- Job: one of four uprights that tie the floor of a delivery drone's body to the plate above it, beside the battery.
- Datum: top face of the floor, z = 0. The underside of the upper plate is at z = 166 mm.
- From below, an M4 stud comes through the floor and stands 9 mm above z = 0. From above, an M4 screw reaches 8 mm below the upper plate. Both are on the post's axis.
- Load: when the parachutes open, 5.6 kg hangs from the floor at 13 g. Shared by four, that is about 180 N of tension each, if the shell around them carries nothing.
- Outdoor use, some damp.
- 160 a year.

The two plates set the length at 166 mm, and both ends need an M4 thread, so this is a plain round post. I make it from 7 mm 6061 bright bar, faced to length in the lathe and tapped at each end, then anodised against damp.

Seven millimetres leaves 1.5 mm of wall round the thread. The weakest section is there: 26 mm² under 180 N, or 7 MPa. A 6 mm bar would carry that too, but with only 1 mm round the thread.

The threads are 12 mm deep. That leaves 3 mm beyond the lower stud and 4 mm beyond the upper screw, so neither bottoms before the plates are tight. Both ends are alike, so the post can't be fitted upside down. Chamfers of 0.3 mm take off the burr.

The part in FreeCAD (millimetres):

```python
"""Tie post."""

import FreeCAD as App
import Part
from FreeCAD import Vector

M4 = 4
LEAD = 0.3  # chamfers on the outer edges of both ends
PLATE_T = 2
FLOOR_Z, HUB_Z = 248, 416  # undersides of the floor and of the upper plate, as heights in the drone; the post itself starts at z = 0
DRUM_Z = FLOOR_Z + PLATE_T
DRUM_H = HUB_Z - DRUM_Z
POST_D = 7
POST_TAP = 12

post = Part.makeCylinder(POST_D / 2, DRUM_H)
post = post.makeChamfer(LEAD, [e for e in post.Edges if isinstance(e.Curve, Part.Circle)])
for z in (DRUM_H - POST_TAP, 0):
    post = post.cut(Part.makeCylinder(M4 / 2, POST_TAP, Vector(0, 0, z)))

result = post
Part.show(result)
```
